This part divides a thin servo's gears from its motor and electronics. Sizes in mm; z rises from the gear cover's seam, x starts midway between motor and output.

- Outline 23.5 × 8.0; bottom cover at z -6.7, its 3.1 × 0.8 tongue ending at x 11.15.
- Gear cover: cavity 7.1 wide, round-ended about x ±6.45.
- Motor at x -6.45: 8.0 diameter, front at z -2.0, pilot 4.0 × 0.6; its 2.84 pinion passes upward.
- Gear pins, 1.005 diameter, at x -2.25 and 1.95, ending at z -1.9 and -1.8. Their 1.6 washers rest at z -1.38 and -0.73, under 6.64 wheels.
- Output at x 6.45: bearing 6 × 2.5, underside at z -3.35, loaded with 110 N. A stop tab of 3.46 radius, underside z 0.95, points to +x and swings 60 degrees each way.
- Potentiometer 6.6 square, top at z -3.65.
- Control board 0.8 thick, top at z -6.7, 6.5 wide from x -1.7 to 9.7; its two corners toward the motor, of 1.4 radius, bear up against this part.
- M1.4 screws pass at x ±10.65, y ±2.9.
- 5,000 a year.

Nearly every face here locates something, so the part is milled from 6061-T6 bar, with pilot hole, pin holes, bearing seat and spigots cut in one set-up.

The 8.0 mm motor is as thick as the part. Its 8.06 bore would leave no wall at the middle of each broad side, so a window 2.9 wide is cut there; the wall starts at 0.24 beside it.

Two 7.06 spigots enter the cover's cavity with 0.02 to spare on each side. The output's spigot is cut down to z 0.8 on the +x side, 0.15 under the tab. What stays standing to z 2.0 forms two posts that stop the tab beyond its travel.

Recesses of 6.78 give the wheels 0.07 all round. Between the first recess and the motor's front the deck is 0.62 thick, and the pin holes are 1.02 with a lead-in. A lip 0.3 thick carries the bearing's outer ring, and the potentiometer's room begins under it.

The part in build123d (millimetres):

```python
"""Middle case."""

from build123d import *

LENGTH, THICK, CORNER_R = 23.5, 8.0, 1.0
COVER_TOP = 7.0
SEAM = -6.7
SEAM_BREAK = 0.1
WINDOW_WIDTH = 2.9
WINDOW_TOP = -1.3
WINDOW_DEPTH, WINDOW_R = 1.1, 0.8  # of its end in the deck; the back has the same window
SCREW_X, SCREW_Y, SCREW_HOLE = 10.65, 2.9, 1.5
MODULE = 0.3
PINION_TEETH = 7
WHEEL_TEETH = 21
STAGE_CENTRES, FINAL_CENTRES = MODULE * (PINION_TEETH + WHEEL_TEETH) / 2, 4.5
OUTPUT_X = (2 * STAGE_CENTRES + FINAL_CENTRES) / 2
MOTOR_X = -OUTPUT_X
PIN_A_X, PIN_B_X = MOTOR_X + STAGE_CENTRES, OUTPUT_X - FINAL_CENTRES
WHEEL_FACE = 0.5
WHEEL_GAP, END_PLAY = 0.15, 0.03  # the play is at each of a pin's three running faces
WASHER_THICK = 0.1
GEAR_1_Z = -1.25
GEAR_2_Z, GEAR_3_Z, GEAR_4_Z = (GEAR_1_Z + k * (WHEEL_FACE + WHEEL_GAP) for k in (1, 2, 3))
FLOOR_A, FLOOR_B = (z - END_PLAY - WASHER_THICK for z in (GEAR_1_Z, GEAR_2_Z))
SMALL_CHAMFER = 0.1
PIN_DECK_HOLE, PIN_DECK_END = 1.02, -2.1
LOWER_BEARING, LOWER_BEARING_Z = (2.0, 6.0, 2.5), -3.35
LOWER_SEAT_TOP = LOWER_BEARING_Z + LOWER_BEARING[2]
SEAT_PRESS = 0.01
STEM_HOLE = 5.2
LOWER_WAY_D = 6.1
LOWER_SEAT_D = LOWER_BEARING[1] - SEAT_PRESS
TAB_BOTTOM = 0.95
SPIGOT_D = 7.06
SPIGOT_TOP = 2.0
SPIGOT_CHAMFER = 0.3
POST_LENGTH, POST_R, SPIGOT_LOW = 2.6, 0.4, TAB_BOTTOM - WHEEL_GAP
RECESS_D = 6.78
ROOM_FROM = -1.9
ROOM_TO = 9.9
ROOM_WIDTH = 6.9
ROOM_R = 2.0
ROOM_CEILING = -3.65
ROOM_LEDGE_R = 3.2
TONGUE_END = 11.15
TONGUE_WIDTH = 3.1
TONGUE_R = 0.8
TONGUE_PLAY = 0.03
NOTCH_DEPTH = 1.0
MOTOR_FRONT = -2.0
MOTOR_BORE = 8.06
PILOT_D = 4.0
SCREW_PLACES = [(i * SCREW_X, j * SCREW_Y) for i in (-1, 1) for j in (-1, 1)]
PIN_PLACES = [(PIN_A_X, 0), (PIN_B_X, 0)]
PIN_FLOORS = [(PIN_A_X, FLOOR_A), (PIN_B_X, FLOOR_B)]
UP = (Align.CENTER, Align.CENTER, Align.MIN)
DOWN = (Align.CENTER, Align.CENTER, Align.MAX)


def level(z):
    return Plane.XY.offset(z)


def room_outline(motor_end_r, inset=0.0):
    """The room for the electronics, or the board that lies inset in it."""
    with BuildSketch(mode=Mode.PRIVATE) as outline:
        with Locations(((ROOM_FROM + ROOM_TO) / 2, 0)):
            Rectangle(ROOM_TO - ROOM_FROM - 2 * inset, ROOM_WIDTH - 2 * inset)
        fillet(outline.vertices().group_by(Axis.X)[-1], ROOM_R - inset)
        fillet(outline.vertices().group_by(Axis.X)[0], motor_end_r - inset)
    return outline.sketch


def tongue_outline(play=0.0):
    """The tongue that locates the bottom cover, or with play its notch; it reaches into the room."""
    with BuildSketch(mode=Mode.PRIVATE) as outline:
        with Locations((TONGUE_END + play, 0)):
            RectangleRounded(TONGUE_WIDTH, TONGUE_WIDTH + 2 * play, TONGUE_R + play, align=(Align.MAX, Align.CENTER))
    return outline.sketch


with BuildPart() as case:
    with BuildSketch():
        RectangleRounded(LENGTH, THICK, CORNER_R)
    extrude(amount=SEAM)
    chamfer(case.edges().group_by(Axis.Z)[0], SEAM_BREAK)
    # Two spigots locate the gear cover
    with BuildSketch() as spigots:
        with Locations((OUTPUT_X, 0)):
            Circle(SPIGOT_D / 2)
            Rectangle(POST_LENGTH, SPIGOT_D, align=(Align.MAX, Align.CENTER))
        fillet(spigots.vertices().group_by(Axis.X)[0], POST_R)
        with Locations((MOTOR_X, 0)):
            Circle(SPIGOT_D / 2)
    extrude(amount=SPIGOT_TOP)
    chamfer(case.edges().group_by(Axis.Z)[-1], SPIGOT_CHAMFER)
    # The output's spigot is low where the tab swings; the two posts that stay stop it
    with Locations((OUTPUT_X, 0, SPIGOT_LOW)):
        Box(THICK, THICK, SPIGOT_TOP, align=(Align.MIN, Align.CENTER, Align.MIN), mode=Mode.SUBTRACT)
    # A recess round each pin, and the hole for its free end with a lead-in
    with Locations(*[(x, 0, z) for x, z in PIN_FLOORS]):
        Cylinder(RECESS_D / 2, COVER_TOP, align=UP, mode=Mode.SUBTRACT)
        Cone(PIN_DECK_HOLE / 2, PIN_DECK_HOLE / 2 + SMALL_CHAMFER, SMALL_CHAMFER, align=DOWN, mode=Mode.SUBTRACT)
    with Locations(*[(x, y, PIN_DECK_END) for x, y in PIN_PLACES]):
        Cylinder(PIN_DECK_HOLE / 2, COVER_TOP, align=UP, mode=Mode.SUBTRACT)
    # Seat of the lower bearing, with a lip under its outer ring and a wider way in
    with Locations((OUTPUT_X, 0, LOWER_BEARING_Z)):
        Cylinder(LOWER_SEAT_D / 2, COVER_TOP, align=UP, mode=Mode.SUBTRACT)
        Cylinder(STEM_HOLE / 2, COVER_TOP, mode=Mode.SUBTRACT)
    with Locations((OUTPUT_X, 0, LOWER_SEAT_TOP)):
        Cylinder(LOWER_WAY_D / 2, COVER_TOP, align=UP, mode=Mode.SUBTRACT)
    # Motor bore and pilot hole
    with Locations((MOTOR_X, 0, MOTOR_FRONT)):
        Cylinder(MOTOR_BORE / 2, -SEAM, align=DOWN, mode=Mode.SUBTRACT)
        Cylinder(PILOT_D / 2, COVER_TOP, align=UP, mode=Mode.SUBTRACT)
    # Windows: the motor is as thick as the case
    with BuildSketch(level(WINDOW_TOP)):
        with Locations((MOTOR_X, -THICK / 2), (MOTOR_X, THICK / 2)):
            RectangleRounded(WINDOW_WIDTH, 2 * WINDOW_DEPTH, WINDOW_R)
    extrude(amount=SEAM, mode=Mode.SUBTRACT)
    # Room for the potentiometer; the board's corners bear beside its round end
    with BuildSketch(level(ROOM_CEILING)):
        add(room_outline(ROOM_LEDGE_R))
    extrude(amount=SEAM, mode=Mode.SUBTRACT)
    with BuildSketch(level(SEAM)):
        add(tongue_outline(TONGUE_PLAY))
    extrude(amount=NOTCH_DEPTH, mode=Mode.SUBTRACT)
    with Locations(*SCREW_PLACES):
        Cylinder(SCREW_HOLE / 2, -SEAM, align=DOWN, mode=Mode.SUBTRACT)

result = case.part
```
